Brushless outrunner for a racing quadcopter: the fixed part that joins stator, bearings and arm. Heights are from the arm's top face, all on one axis.

- Arm: M3 screws from below, reaching 4 mm up, at radii of 8 and 9.5 mm in turn, 90° apart.
- Two 684 bearings (4 × 9 × 4 mm): the lower starts at 0.5 mm, the upper ends at 13.5 mm. The 4 mm shaft runs through both.
- Stator: 11 mm bore, 22 mm outside, from 7 to 12.95 mm high, bonded on. Its copper hangs down to 5 mm, no nearer the axis than 6.9 mm.
- The rotor, 28 mm across, turns from 6.5 mm upward.
- Load: 11 N upward through the lower bearing, 0.12 N m of torque, 25,000 rpm.
- Cooling air and three leads must pass below the copper.
- Outdoors; 4,000 a year.

Both bearings and the stator must share one axis, so this is a turned part in aluminium 7075-T6, with screw holes and notches milled afterwards, then anodised.

A 25 mm flange, 4 mm thick, takes the four M3 threads. Screws end flush with its top, 1 mm short of the copper. Four notches between the screws let air and leads through.

Above it a 12.6 mm step ends at 7 mm and seats the stator. The tube is 10.95 mm outside, which leaves 0.05 mm in the stator's bore for adhesive.

Each bearing has a 9.02 mm seat for bonding, against a shoulder with an 8 mm bore. The lower bearing pushes up on its shoulder, so thrust goes into metal and not into glue. A 0.15 mm undercut at each shoulder lets the ring seat squarely. The tube wall round the upper bearing is just under 1 mm, and 0.8 mm at the undercut.

The model, in build123d:

```python
"""Motor base."""

import math
from build123d import *

MOUNT_NEAR, MOUNT_FAR = 8, 9.5  # 16 x 19 motor mount, M3
BASE_D, BASE_T, BASE_NOTCH_D = 25, 4, 10
SEAT_D, SEAT_Z, TUBE_D, TUBE_Z, TUBE_BORE = 12.6, 7, 10.95, 13.5, 8
BEARING_D = 9
BEARING_W = 4
BEARING_SEAT = BEARING_D + 0.02
BEARING_Z = (0.5, TUBE_Z - BEARING_W)
RELIEF_DEPTH, RELIEF_L, RELIEF_RAMP = 0.15, 0.4, 0.4  # an undercut lets each outer ring reach its shoulder
EDGE = 0.3


def rounded(points):
    """A flat outline through (x, y, corner radius)."""
    with BuildSketch(mode=Mode.PRIVATE) as outline:
        with BuildLine():
            Polyline([p[:2] for p in points], close=True)
        make_face()
        for x, y, radius in points:
            if radius:
                fillet(outline.vertices().sort_by_distance((x, y, 0))[0], radius)
    face = outline.face()
    return face if face.normal_at().Z > 0 else -face


def section(points):
    """The half section (radius, height) of a round piece."""
    return Plane.XZ * rounded([(r, z, 0) for r, z in points])


MOUNT_HOLES = [(r * math.cos(math.radians(45 + 90 * k)), r * math.sin(math.radians(45 + 90 * k))) for k, r in enumerate([MOUNT_NEAR, MOUNT_FAR] * 2)]


def seat_relief(shoulder, way):
    """The undercut at the foot of a bearing's seat, which opens up (1) or down (-1) from its shoulder."""
    bore = BEARING_SEAT / 2
    return [(bore, shoulder + way * (RELIEF_L + RELIEF_RAMP)), (bore + RELIEF_DEPTH, shoulder + way * RELIEF_L), (bore + RELIEF_DEPTH, shoulder)]


bore, low, high = BEARING_SEAT / 2, BEARING_Z[0] + BEARING_W, BEARING_Z[1]
with BuildPart() as base:
    revolve(section([(bore + EDGE, 0), (BASE_D / 2 - EDGE, 0), (BASE_D / 2, EDGE), (BASE_D / 2, BASE_T - EDGE), (BASE_D / 2 - EDGE, BASE_T), (SEAT_D / 2, BASE_T),
                     (SEAT_D / 2, SEAT_Z), (TUBE_D / 2, SEAT_Z), (TUBE_D / 2, TUBE_Z - EDGE), (TUBE_D / 2 - EDGE, TUBE_Z), (bore + EDGE, TUBE_Z), (bore, TUBE_Z - EDGE),
                     *seat_relief(high, 1), (TUBE_BORE / 2, high), (TUBE_BORE / 2, low), *seat_relief(low, -1)[::-1], (bore, EDGE)]), Axis.Z)
    with BuildSketch():
        with PolarLocations(BASE_D / 2, 4):  # air and leads pass between the four feet
            Circle(BASE_NOTCH_D / 2)
        with Locations(*MOUNT_HOLES):
            Circle(3 / 2)
    extrude(amount=BASE_T, mode=Mode.SUBTRACT)

result = base.part
```
